Pairs of cheeks on the back of a tractor hold the pins of its hitch: two pairs for the lower links and two for the feet of the lift cylinders. All eight should be alike, which makes eighty a year.

- They stand upright on the flat rear face of a steel axle plate.
- The pin's axis is level, parallel to that face and 66.9 mm behind it. The pin measures 27.94 mm.
- Between two cheeks sits an eye 45 mm wide and up to 76 mm across, which must swing freely.
- Worst load: a lift cylinder at full pressure presses on its pin with 69.3 kN, half on each cheek. It pushes down and forward, 16 to 23° from vertical.
- The joint works in mud, and pins are changed in the field.

The cylinder's foot sets the size, and the lower links get the same piece, so that there is one part to cut and stock. It is S355 plate, 15.9 mm thick, laser-cut, welded on edge to the axle plate and painted.

Each cheek takes 34.6 kN, of which at most 33.3 kN acts downward, 66.9 mm from the weld. That is 2.23 kNm. The root is 104 mm high, so its section modulus is 15.9 x 104² / 6 = 28,600 mm³ and the bending stress is 78 N/mm², about a fifth of yield. That leaves room for shocks and for the weld.

The sides run in slightly toward the pin, and 42 mm radii round the end. The bore is 28.2 mm: a pin goes in by hand even with some paint and dirt. Pressure in the bore is 34,600 / (28 x 15.9) = 78 N/mm², which plain plate carries for a joint that turns slowly.

The part in build123d (millimetres):

```python
"""Link cheek, drawn lying flat. The origin is on the pin's axis; x points rearward, away from the axle plate, whose face is at x = -66.9, and y points up."""

from build123d import *

WHEELBASE = 2180
AXLE_Y = {"front": -WHEELBASE / 2, "rear": WHEELBASE / 2}
T16 = 15.88
T19 = 19.05
BEAM_IN = 65
BEAM_OUT = BEAM_IN + T19
BACK_Y = AXLE_Y["rear"] + BEAM_OUT + T19
LINK_PIVOT = (1260, 457)


def rounded_face(corners, radius):
    with BuildSketch(mode=Mode.PRIVATE) as face:
        with BuildLine():
            FilletPolyline(*corners, radius=radius, close=True) if radius else Polyline(*corners, close=True)
        make_face()
    return face.sketch


def plate(outline, thick, holes=(), slots=()):
    """A profile cut from plate. Corners are (x, y) or (x, y, radius); holes (x, y, d); slots (x, y, length, width)."""
    with BuildPart() as part:
        with BuildSketch() as sketch:
            add(rounded_face([p[:2] for p in outline], 0) if isinstance(outline, list) else outline)
            for x, y, radius in (p for p in outline if len(p) == 3) if isinstance(outline, list) else ():
                fillet(sketch.vertices().sort_by_distance((x, y))[0], radius)
            for x, y, d in holes:
                with Locations((x, y)):
                    Circle(d / 2, mode=Mode.SUBTRACT)
            for x, y, length, width in slots:
                with Locations((x, y)):
                    RectangleRounded(length, width, min(length, width) / 3, mode=Mode.SUBTRACT)
        extrude(amount=thick, dir=(0, 0, 1))
    return part.part


bore = 28

root = BACK_Y - LINK_PIVOT[0]

result = plate([(root, -52), (45, -45, 42), (45, 45, 42), (root, 52)], T16, [(0, 0, bore + 0.2)])
```
